- Side wall of a transport vehicle's tunnel for a sliding beam. It also holds one side of a caster's pad.
- Datum: the wall's outer face at the unit's front face, floor level. Distances run rearward.
- Welded neighbours: a cross wall at 480, a front wall outside and a lintel inside at 0 to 15, and the deck, underside at height 495. The cross wall and the front wall start at height 45, and so must this one.
- The caster axis is at 185, 110 outside the wall. Its wheels sweep a radius of 165, and its fork reaches up to height 220. The pad welds on from 15 to 310, at heights 250 to 270, and pushes up with 14.9 kN.
- Three cables, up to 13 mm thick, cross at 410, height 190.
- A sensor box inside the tunnel needs M6 threads at 78 and 222, height 360.
- The bed's ledge and brace weld to the inner face within the first 55, at heights 57 to 237, and push sideways with about 6 kN.
- 60 needed yearly; dry hall.

The caster's wheels swing through the plane of this wall, so the wall has to bridge over them. I use 15 mm S235 plate, laser-cut, because most neighbours are welded to it.

At the outer face the wheels sweep 123 mm each way: √(165² − 110²). The opening is 260 mm long, which leaves 7 mm at each end. Its top is at 235 mm, 15 mm above the fork, with corners of 25 mm radius. A 55 mm leg remains at the front for the ledge and brace; the front wall takes their sideways push.

Above the opening the wall is still 260 mm deep. If it carried the whole 14.9 kN in the middle of its 480 mm span, the moment would be 1.8 kN·m and the stress 11 MPa.

A 100 mm round hole passes the cables and leaves room for their plugs and an edge strip. The two M6 holes are tapped through.

The model, in build123d:

```python
"""Tunnel wall. x runs forward, and the unit's front face is x = -4620; y is the height above the floor, and z runs through the plate."""

from build123d import *

SKIRT = 45
DECK = 520
DECK_T = 25
WEB_T = 15
UNDER = DECK - DECK_T
BAY = 385
POD_LANE_D = 100
REAR_FACE = -4620
REAR_AXIS = -5500
TUNNEL_END = REAR_AXIS + BAY + WEB_T
SWITCH_BOX_AT, SWITCH_BOX_SCREWS = (-4770, 360), [(-72, 0), (72, 0)]
POD_LANE = (-5030, 190)
CASTER_H = 250
POD_CASTER = -4805
CASTER_NOTCH = 130  # from the swivel axis, where a wall is cut away for the wheels


def moved(points, by):
    return [(x + by[0], y + by[1]) for x, y in points]


CUT, MIDDLE = Mode.SUBTRACT, [(0, 0)]


def panel(x0, x1, y0, y1, radius=0, mode=Mode.ADD):
    with Locations(((x0 + x1) / 2, (y0 + y1) / 2)):
        if radius:
            RectangleRounded(abs(x1 - x0), abs(y1 - y0), radius, mode=mode)
        else:
            Rectangle(abs(x1 - x0), abs(y1 - y0), mode=mode)


def holes(d, places=MIDDLE):
    with Locations(*places):
        Circle(d / 2, mode=CUT)


with BuildPart() as plate:
    with BuildSketch():
        panel(TUNNEL_END, REAR_FACE, SKIRT, UNDER)
        panel(POD_CASTER - CASTER_NOTCH, POD_CASTER + CASTER_NOTCH, 0, CASTER_H - 15, 25, CUT)  # for the caster
        holes(POD_LANE_D, [POD_LANE])
        holes(6, moved(SWITCH_BOX_SCREWS, SWITCH_BOX_AT))
    extrude(amount=WEB_T)

result = plate.part
```
